- Takes knocks on the front slope of an instrument's plastic lid, where tools and door edges meet it.
- The slope stands at 47° and is painted. Its flat part measures 41 mm across and 6.7 mm from top to bottom, with rounded edges above and below.
- Above the slope the lid bends back to 27°. A metal name plate, 0.8 mm thick, lies on that flatter face and ends 2.1 mm short of the slope's top edge, measured along the face. A flat object laid against the slope should not touch that plate.
- Sun, rain and −10 to 50 °C.
- Yearly need: 20,000.

Something soft has to stand proud of the paint and stay on outdoors. EPDM rubber stands sun and rain, and a flat strip can be cut from sheet with a steel-rule die and bonded on, with no mould.

The strip is 40 × 5 mm. That keeps it on the flat, with 0.5 mm to spare at each end and about 0.8 mm above and below, so no edge hangs over a rounding and starts to peel.

At 1.5 mm thick it is what a flat object touches first: the name plate's edge lies almost exactly in the plane of the slope. The corners are rounded to 2 mm, because square rubber corners lift first when the lid is wiped.

The model, in FreeCAD:

```python
"""Buffer strip."""

import FreeCAD as App
import Part
from FreeCAD import Vector


def make_pad(length, width, thickness, r=0.5):
    pad = Part.makeBox(
        length, width, thickness, Vector(-length / 2, -width / 2, 0)
    )
    vertical = [
        e
        for e in pad.Edges
        if abs(e.Vertexes[0].Z - e.Vertexes[1].Z) > thickness / 2
    ]
    return pad.makeFillet(r, vertical)


PADS = {"buffer": (40, 5, 1.5, 2)}

result = make_pad(*PADS["buffer"])
Part.show(result)
```
